In a hand-tuned RF matching box, each adjusting spindle also turns a potentiometer that reports the setting. This part drives the potentiometer's gear and stops the spindle at one end of its 9.5 turns.

Heights count from the spindle's shoulder towards the panel.
- Spindle: 7.95 mm diameter, with a 3 mm cross hole at 7.5 mm.
- Mating gear: acetal, module 1, 20°, 31 teeth thinned by 0.1 mm, 28 mm away, from 0 to 5 mm.
- Play in the mesh: at most 0.1 percent of travel.
- A spring ring, 8.6 to 11.8 mm across, presses at 12 mm with up to 41 N.
- A nut brings up a hardened 3 mm pin at 8.5 mm radius, 1.75 mm a turn. Stop it side on when it lines up with the cross hole, its tip at -0.7 mm. One turn earlier it must pass.
- Forced torque at the stop: 3 N m.
- Pillars leave a 32 mm circle.
- 400 a year.

The 28 mm centre distance and the 31-tooth mate call for 25 teeth of module 1. They are hobbed in brass, 5 mm wide. Thinning them by 0.1 mm makes 0.2 mm of play with the mate: 0.7° at 15.5 mm radius, or 0.03 percent of the potentiometer's 2,758°.

The stop is a hardened 3 mm pin, pressed 4 mm into a 2.97 mm hole so that 2 mm stands out. It overlaps the nut's pin by 1.3 mm at the end and clears it by about 0.4 mm a turn earlier. The hole lies 20.3° past the cross hole, because two 3 mm pins at 8.5 mm radius touch at that angle. At 3 N m they push with 3 / 0.0085 = 353 N. That averages 29 MPa in the hole and is far higher at its mouth, which rules out acetal here.

The hub is 21 mm across, under the 22.5 mm root circle, so the hob runs out freely. It takes a 20 mm spring pin through the spindle, 1 mm clear of the toothed part.

The part in CadQuery (millimetres):

```python
"""Spindle gear."""

import math
import cadquery as cq

JOURNAL = 8
TURNS = 9.5
MODULE = 1
SPINDLE_TEETH = 25
BACKLASH = 0.1
FACE = 5
HUB_D = 21
GEAR_L = 12
PIN_D = 3
CROSS_Z = 7.5
DOG_D = 3
DOG_HOLE = 2.97
DOG_R = 8.5
ENDS = 180 * TURNS
DOG_ANGLE = ENDS + 2 * math.degrees(math.asin(DOG_D / 2 / DOG_R))
CHAMFER = 0.4


def gear(teeth, bore, hub):
    pitch_r, angle = MODULE * teeth / 2, math.radians(20)
    base_r, root_r, tip_r = pitch_r * math.cos(angle), pitch_r - 1.25 * MODULE, pitch_r + MODULE

    def polar(r, a):
        return r * math.cos(a), r * math.sin(a)

    def flank(r, tooth, side):
        roll = math.acos(min(1, base_r / r))
        half = (math.pi * MODULE / 2 - BACKLASH) / (2 * pitch_r) + math.tan(angle) - angle - math.tan(roll) + roll
        return polar(r, tooth * 2 * math.pi / teeth + side * half)

    outline = cq.Workplane("XY").moveTo(*flank(root_r, 0, -1))
    for i in range(teeth):
        outline = (
            outline.lineTo(*flank(base_r, i, -1))
            .threePointArc(flank(pitch_r, i, -1), flank(tip_r, i, -1))
            .threePointArc(polar(tip_r, i * 2 * math.pi / teeth), flank(tip_r, i, 1))
            .threePointArc(flank(pitch_r, i, 1), flank(base_r, i, 1))
            .lineTo(*flank(root_r, i, 1))
            .threePointArc(polar(root_r, (i + 0.5) * 2 * math.pi / teeth), flank(root_r, i + 1, -1))
        )
    boss = (
        cq.Workplane("XY", origin=(0, 0, FACE))
        .circle(hub / 2)
        .extrude(GEAR_L - FACE)
        .faces(">Z")
        .edges()
        .chamfer(CHAMFER)
    )
    return outline.close().extrude(FACE).union(boss).faces(">Z").workplane().hole(bore)


cross_hole = cq.Workplane("YZ", origin=(0, 0, CROSS_Z)).circle(PIN_D / 2).extrude(HUB_D, both=True)
dog_hole = (
    cq.Workplane("XY")
    .transformed(rotate=(0, 0, DOG_ANGLE))
    .center(0, DOG_R)
    .circle(DOG_HOLE / 2)
    .extrude(FACE)
)

result = gear(SPINDLE_TEETH, JOURNAL, HUB_D).cut(cross_hole).cut(dog_hole)
```
